- Keeps walls off the blades of a 14 g indoor quadcopter; the user clips it on and off without tools.
- Datum: ground under the aircraft's centre, arms on the diagonals.
- Grips four round motor caps at ±15.9/±15.9 mm: 7.2 mm diameter, from a shoulder at 12.1 mm up to 14.1 mm.
- Each cap has two slots across the arm, 1 mm wide, roof at 13.1 mm, and an outward lip of 3.9 mm radius, 44° wide, underside at 13.2 mm.
- Propellers on the same axes: 29.6 mm diameter, blades between 15.7 and 17.8 mm high.
- Bump: 0.5 m/s into a wall, 1.7 mJ, nothing touching a blade.
- Everything within 75 × 75 mm. Guard and landing legs together may weigh 2 g.
- Yearly need: 200,000.

A bump is energy, so the guard should flex and recover: one PP moulding. Its rim, 0.9 mm thick and 1.4 mm high, follows each propeller at 17.5 mm radius, which makes it 66.8 mm square.

The rim rises outward. At the outer sides it is above the blades and can bend in over them, so a wall has 2.7 mm to go before it meets a tip. Eight spokes run under the blades and crank up outside them, 1.5 mm from the tips. They are 1.8 mm deep to stiffen each lobe to an estimated 1.1 N/mm. A 1.7 mJ bump then moves the rim about 1.8 mm; whether the spokes stay clear must be tested.

Each collar is an open ring of 7.15 mm bore that springs onto its cap. Two barbs catch in the slots and a ledge catches under the lip. Spreading the ring's ends releases it. The collars sit under the blades and cannot drop straight past a fitted propeller. The user therefore pulls off all four propellers before the guard goes on or comes off, and pushes each back onto its own motor. Whether they come off by hand, and still grip after many changes, must be tested.

The part in CadQuery (millimetres):

```python
"""Guard."""

import math
import cadquery as cq

MOTOR_XY = 15.9
ARM = MOTOR_XY * math.sqrt(2)
ARM_ANGLES = {"rear left": 45, "rear right": 135, "front right": 225, "front left": 315}
LEAD_IN = 0.3
SHOULDER_Z = 12.1
CAP_Z = 14.1
CAP_SLOT_W, CAP_SLOT_Z = 1, 13.1
LIP_R = 3.9
LIP_Z = 13.2
ARC_SLOT_ARC = 48
COLLAR_BORE, COLLAR_D, COLLAR_GAP_ARC = 7.15, 8.9, 100  # each collar springs open by 0.1 on its cap
BARB_R, CATCH_PLAY = 3.2, 0.1  # two barbs in the collar latch in the cap's slots
GUARD_R, GUARD_T, GUARD_H, GUARD_NOTCH_R = 17.5, 0.9, 1.4, 1.2
GUARD_TOP = [(22, 17), (42, 21.6)]  # the rim's top rises outward: distance from the middle, height
SPOKE_ANGLE, SPOKE_W, SPOKE_H, SPOKE_KNEE, SPOKE_ELBOW = 30.5, 1.15, 1.8, 14.3, (16.3, 15.8)  # deep, to keep a wall off the blades
SPOKE_DRAFT = 0.7


def turn(angle):
    return cq.Location((0, 0, 0), (0, 0, 1), angle)


def on_arms(u=0):
    """A place on each arm, with x pointing outward."""
    return [turn(angle) * cq.Location((u, 0, 0)) for angle in ARM_ANGLES.values()]


def sector(profile, arc):
    """A profile (radius, height) swept through an arc that lies evenly about +x."""
    swept = cq.Workplane("XZ").polyline(profile).close().revolve(arc, (0, 0, 0), (0, 1, 0))
    return swept.rotate((0, 0, 0), (0, 0, 1), -arc / 2)


def band(r0, r1, z0, z1, arc):
    return sector([(r0, z0), (r1, z0), (r1, z1), (r0, z1)], arc)


def under_guard_rim(drop):
    """All that lies below the guard's rim, which rises from its notches to its corners."""
    (r0, z0), (r1, z1) = GUARD_TOP
    return (
        cq.Workplane("XZ")
        .polyline([(0, 0), (0, z0 - drop), (r0, z0 - drop), (r1, z1 - drop), (r1 + 30, z1 - drop), (r1 + 30, 0)])
        .close()
        .revolve(360, (0, 0, 0), (0, 1, 0))
    )


def guard_lobes(inset):
    """Outline of four round lobes about the motors, with rounded notches between them."""
    lobe_r, notch_r = GUARD_R - inset, GUARD_NOTCH_R + inset
    rise = math.sqrt((lobe_r + notch_r) ** 2 - MOTOR_XY**2)  # from a lobe's centre to a notch's centre
    share = lobe_r / (lobe_r + notch_r)
    a, b = MOTOR_XY * (1 - share), MOTOR_XY + rise * share  # where lobe and notch meet
    corner = MOTOR_XY + lobe_r / math.sqrt(2)
    notch = MOTOR_XY + rise - notch_r
    return (
        cq.Workplane("XY", origin=(0, 0, CAP_Z))
        .moveTo(b, a)
        .threePointArc((corner, corner), (a, b))
        .threePointArc((0, notch), (-a, b))
        .threePointArc((-corner, corner), (-b, a))
        .threePointArc((-notch, 0), (-b, -a))
        .threePointArc((-corner, -corner), (-a, -b))
        .threePointArc((0, -notch), (a, -b))
        .threePointArc((corner, -corner), (b, -a))
        .threePointArc((notch, 0), (b, a))
        .close()
    )


def make_collar():
    """Open ring that springs down over a motor cap and latches at three places. It comes off when its ends are spread."""
    bore, rim, top = COLLAR_BORE / 2, COLLAR_D / 2, CAP_SLOT_Z - CATCH_PLAY
    collar = sector([(bore + LEAD_IN, SHOULDER_Z), (rim, SHOULDER_Z), (rim, CAP_Z - 0.15), (rim - 0.15, CAP_Z), (bore, CAP_Z), (bore, SHOULDER_Z + LEAD_IN)], 360 - COLLAR_GAP_ARC)
    collar = collar.cut(band(BARB_R, LIP_R + CATCH_PLAY / 2, LIP_Z - CATCH_PLAY, CAP_Z, ARC_SLOT_ARC + 2))  # the ledge under the cap's lip
    for way in (1, -1):
        barb = (
            cq.Workplane("YZ")
            .polyline([(way * r, z) for r, z in ((bore + LEAD_IN, SHOULDER_Z), (bore + LEAD_IN, top), (BARB_R, top), (BARB_R, top - 0.2))])
            .close()
            .extrude(CAP_SLOT_W / 2 - CATCH_PLAY, both=True)
        )
        collar = collar.union(barb)
    return collar


def make_spoke(top):
    r, z = SPOKE_ELBOW
    low, high, outer = SHOULDER_Z, SHOULDER_Z + SPOKE_H, GUARD_R - 0.1
    spoke = (
        cq.Workplane("XZ")
        .polyline([(COLLAR_D / 2 - 0.3, low), (SPOKE_KNEE + 1, low), (outer, z - 0.7), (GUARD_R - 0.02, top), (r + 0.2, top), (r, z), (SPOKE_KNEE, high), (COLLAR_D / 2 - 0.3, high)])
        .close()
        .extrude(SPOKE_W, both=True)
    )
    # its flanks have draft
    foot = SPOKE_W / 2
    head = foot + (top - low) * math.tan(math.radians(SPOKE_DRAFT))
    flanks = (
        cq.Workplane("YZ")
        .polyline([(-foot, low), (foot, low), (head, top), (-head, top)])
        .close()
        .extrude(GUARD_R)
    )
    return spoke.intersect(flanks)


def make_guard():
    top = GUARD_TOP[1][1] + 1
    guard = (
        guard_lobes(0)
        .extrude(top - CAP_Z)
        .cut(guard_lobes(GUARD_T).extrude(top - CAP_Z))
        .cut(under_guard_rim(GUARD_H))
    )
    spoke = make_spoke(top).val()
    for place in on_arms(ARM):
        for way in (1, -1):
            guard = guard.union(cq.Workplane(obj=spoke.moved(place * turn(way * SPOKE_ANGLE))))
    guard = guard.intersect(under_guard_rim(0))
    collar = make_collar().val()
    for place in on_arms(ARM):
        guard = guard.union(cq.Workplane(obj=collar.moved(place)))
    return guard


result = make_guard()
```
